- Closes the top of a hydraulic hammer and holds the nitrogen that helps to drive its striker down.
- Datum: the joint with the hammer body below, which is 220 mm square with 30 mm corner radii.
- A seal carrier of 140 mm diameter stands 25 mm up out of the body, with an O-ring near its end.
- The 100 mm striker rises to 200 mm above the joint.
- Four M30 bolts on a 152 mm square pass through and are tightened on top.
- Two guide pads, 25 mm thick each, lie on the head at 365 mm and must be centred by it.
- The charging valve has an M22 × 1.5 thread and a 30 mm bonded seal. It must sit 168 mm up, on the rear face.
- Nitrogen is charged to 1 MPa and compressed at each stroke, about 550 blows a minute.
- 40 a year.

I start from forged square bar in 42CrMo4, bought quenched and tempered, so the head matches the body's section and needs no hardening of its own.

The gas chamber is 110 mm in diameter and 270 mm deep. That leaves 5 mm round the striker and 70 mm above it at the top of its stroke. The drill's point ends 62 mm below the top face. At the mouth a 140 mm seat takes the seal carrier. It opens to 144 mm over 6 mm, a ramp of about 18°, so the O-ring isn't cut on the way in.

The bolt holes are 32 mm. Between them and the chamber 36 mm of wall remains, and about 20 mm at the mouth.

On top I turn a 110 mm crown, 50 mm high, which centres both pads. The gas port enters between two bolt holes, with a 36 mm spot face that gives the bonded seal a flat, square seat.

CAD program (CadQuery, mm):

```python
"""Back head."""

import cadquery as cq

PORT = 22
SPOT_FACE = 36
SPOT_DEPTH = 2.5
FLANGE_Y = -300
CASE_BOTTOM = -2010
GAS_PLUG = (120, -592, 75)
LAYER = 25
CELL = 220
CELL_CORNER = 30
TIE_AT = 76
TIE_HOLE = 32
CELL_Y = CASE_BOTTOM + 2 * LAYER
FRONT_HEAD = 600
BODY = 600
CROWN = 110
BUFFER_SQUEEZE = 5
BACK_HEAD = FLANGE_Y + BUFFER_SQUEEZE - CELL_Y - FRONT_HEAD - BODY - 4 * LAYER
TIES = [(x, y) for x in (-TIE_AT, TIE_AT) for y in (-TIE_AT, TIE_AT)]
RETAINER = 140
RETAINER_NOSE = 25
RAMP_RISE = 2
RAMP_RUN = 6
DRILL_POINT = 0.3  # of the diameter, at 118 degrees


def section_of(profile):
    """The half section of a round piece about Z, from (diameter, z) corners."""
    return cq.Workplane("XZ").polyline([(d / 2, z) for d, z in profile]).close()


GAS_CHAMBER = [(RETAINER + 2 * RAMP_RISE, 0), (RETAINER, RAMP_RUN), (RETAINER, RETAINER_NOSE), (110, RETAINER_NOSE), (110, 270), (0, 270 + 110 * DRILL_POINT)]
GAS_PORT_Z = GAS_PLUG[1] - CELL_Y - FRONT_HEAD - BODY

chamber = section_of([(0, 0), *GAS_CHAMBER]).revolve(360, (0, 0, 0), (0, 1, 0))

result = (
    cq.Workplane("XY")
    .box(CELL, CELL, BACK_HEAD, centered=(True, True, False))
    .edges("|Z")
    .fillet(CELL_CORNER)
    .faces(">Z")
    .workplane(origin=(0, 0, BACK_HEAD))
    .pushPoints(TIES)
    .hole(TIE_HOLE)
    .faces(">Z")
    .workplane(origin=(0, 0, BACK_HEAD))
    .circle(CROWN / 2)
    .extrude(2 * LAYER)
    .cut(chamber)
    .faces("<X")
    .workplane(origin=(-CELL / 2, 0, GAS_PORT_Z))
    .cboreHole(PORT, SPOT_FACE, SPOT_DEPTH, depth=CELL / 2)
)
```
